A door closer's arm ends in a roller; this guide on the door frame keeps the roller on a straight line. Heights are from the roller's mid-plane.
- Roller: 26.5 mm across, 5 thick, axis 16 from the frame's face. Its axis runs 520 mm.
- It sits on a 10 mm hexagon stud from below; the stud's end reaches 5.4 up.
- It pushes with up to 105 N, toward or away from the frame.
- The door may drop 2 mm. The roller must neither drag nor fall out.
- The arm passes beneath: stay within 10 mm below the mid-plane.
- Two No. 12 or M5 pan head screws, heads up to 11.5 mm, are driven from the room.
- A plug closes one end and reaches 12 mm in below the roller. Its barb, 2 wide and 0.8 high, points up on the centre-line, 10.6 to 14 mm from the end.
- Indoors; 50,000 a year; at most 700 mm long.

One constant section that holds a roller captive is a natural extrusion, so this is 6063 aluminium, sawn, drilled and powder coated. The channel is 32 wide and 28 high with 2.5 mm walls. Inside it measures 27, which gives the roller 0.5 of play.

Lips close the underside to 24 mm: the stud passes, the 26.5 roller can't. Their upper faces lie 2.2 below the roller, which leaves 0.2 when the door has dropped 2, though end float in the closer's spindle can use that up. Small ribs stand above the roller, 2.3 clear.

The run and the roller take 546.5 mm. At 622 long there is room for the plug, and for the screws at the ends of the run, 600 apart. Each screw goes through a 12 mm hole in the front wall, which lets its head and the driver in, and a 5.8 mm hole in the back wall. A 6 mm hole in the roof, centred 13 mm from the end, catches the plug's barb.

The model, in FreeCAD:

```python
"""Track. z = 0 is its underside, 7.2 below the roller's mid-plane; the frame is on the +Y side and the plug at the -X end."""

import FreeCAD as App
import Part
from FreeCAD import Vector

TRACK_L, TRACK_W, TRACK_H, TRACK_WALL, TRACK_R = 622, 32, 28, 2.5, 0.5
LIP, RIB_Z, RIB_H = 1.5, 12, 2
TRACK_HOLES, TRACK_HOLE_Z, ACCESS_D = 600, 15, 12
FIXING_D = 5.8
BARB_X = 10
BARB_HOLE = 6


def track_section():
    out, wall, lip = TRACK_W / 2, TRACK_W / 2 - TRACK_WALL, TRACK_W / 2 - TRACK_WALL - LIP
    half = [(out, TRACK_H), (out, 0), (lip, 0), (lip, TRACK_WALL), (wall, TRACK_WALL), (wall, RIB_Z), (lip, RIB_Z),
            (lip, RIB_Z + RIB_H), (wall, RIB_Z + RIB_H), (wall, TRACK_H - TRACK_WALL)]
    points = [*half, *[(-y, z) for y, z in reversed(half)]]
    return Part.Face(Part.makePolygon([Vector(-TRACK_L / 2, y, z) for y, z in [*points, points[0]]]))


track = track_section().extrude(Vector(TRACK_L, 0, 0))
track = track.makeFillet(TRACK_R, [e for e in track.Edges if e.BoundBox.XLength > TRACK_L / 2])

for x in (-TRACK_HOLES / 2, TRACK_HOLES / 2):
    start = Vector(x, -TRACK_W / 2, TRACK_HOLE_Z)
    track = track.cut(Part.makeCylinder(ACCESS_D / 2, TRACK_W - TRACK_WALL, start, Vector(0, 1, 0)))
    track = track.cut(Part.makeCylinder(FIXING_D / 2, TRACK_W, start, Vector(0, 1, 0)))

track = track.cut(Part.makeCylinder(BARB_HOLE / 2, TRACK_H, Vector(BARB_X + BARB_HOLE / 2 - TRACK_L / 2, 0, 0)))

result = track.removeSplitter()
Part.show(result)
```
